Where a 6.6 mm cable leaves its plug it must not kink, whichever way it is bent. Design the strain relief; the yearly number is 600,000.

Measure along the cable from the plug's rear face. The plug's rear wall is 1.8 mm thick and has an 8.2 mm round hole. It comes in two halves that close over your part, which they must then hold. Inside the wall there is free space to 10 mm from the rear face, but beside each outer cable the edge of a metal rail runs along it, 4.6 mm from the cable's centre. Cables lie side by side at 10.8 mm pitch. Beside the outer ones is a screw grip of 2.8 mm radius, its centre 9.0 mm from the cable's. Keep the length outside the plug under 15 mm, as space behind the rack is short.

A soft thermoplastic elastomer bends with the cable, and injection moulding round a core pin gives the whole shape in one shot.

An 8.2 mm neck fills the hole. Behind the wall a flange 9.6 mm across and 1.6 mm thick is caught when the halves close. Its radius is 4.8 mm, so on the outer cables the rail's edge presses 0.2 mm into the rim, and up to 0.7 mm in the rounded corner next to the wall. That is a small spot, and the soft elastomer gives way there. Outside, the root is 10 mm across, which leaves 0.8 mm to the next boot and 1.2 mm to the screw grip. The body tapers to 8.2 mm over 12.5 mm, so it grows softer toward the tip.

Three rows of slots, 0.8 mm wide, go right through to the cable. Each row leaves two webs, 1.6 mm wide, on opposite sides, and each is turned a quarter from the last. One row hinges where the next is stiff, so the boot bends in both planes. All the slots open toward the two mould halves, so they need no slides.

CAD program (OpenSCAD, mm):

```openscad
// Boot. Along x from the plug's rear face; three rows of slots, each a quarter turn from the last.

$fn = 96;

EDGE = 0.3;
CABLE_D = 6.6;
BOOT_D = 10;
BOOT_TIP_D = 8.2;
BOOT_L = 12.5;
BOOT_SLOTS = [5, 7.6, 10.2];
BOOT_SLOT_W = 0.8;
BOOT_WEB = 1.6;
BOOT_NECK_D = 8.2;
FLANGE_D = 9.6;
FLANGE_X = 2;
FLANGE_T = 1.6;

hole = CABLE_D / 2;
tip = BOOT_TIP_D / 2;
root = BOOT_D / 2;
neck = BOOT_NECK_D / 2;
flange = FLANGE_D / 2;
eps = 0.01;

// Half section: radius along x, length along y
module profile() {
    difference() {
        union() {
            // Tapered sleeve, rounded at both ends
            offset(r = EDGE) offset(delta = -EDGE)
                polygon([[0, -BOOT_L], [tip, -BOOT_L], [root, 0], [0, 0]]);
            // Neck, rooted in the sleeve
            translate([0, -EDGE])
                square([neck, EDGE + FLANGE_X + FLANGE_T]);
            translate([0, FLANGE_X])
                square([flange, FLANGE_T]);
        }
        // Cable hole
        translate([-eps, -BOOT_L - eps])
            square([hole + eps, BOOT_L + FLANGE_X + FLANGE_T + 2 * eps]);
    }
}

// A pair of slots, with the web left between them
module slots() {
    for (side = [-1, 1])
        translate([0, 0, side * (BOOT_D + BOOT_WEB) / 2])
            cube([BOOT_SLOT_W, BOOT_D, BOOT_D], center = true);
}

difference() {
    rotate([0, 90, 0])
        rotate_extrude()
            profile();
    for (row = [0 : len(BOOT_SLOTS) - 1])
        translate([-BOOT_SLOTS[row], 0, 0])
            rotate([90 * row, 0, 0])
                slots();
}
```
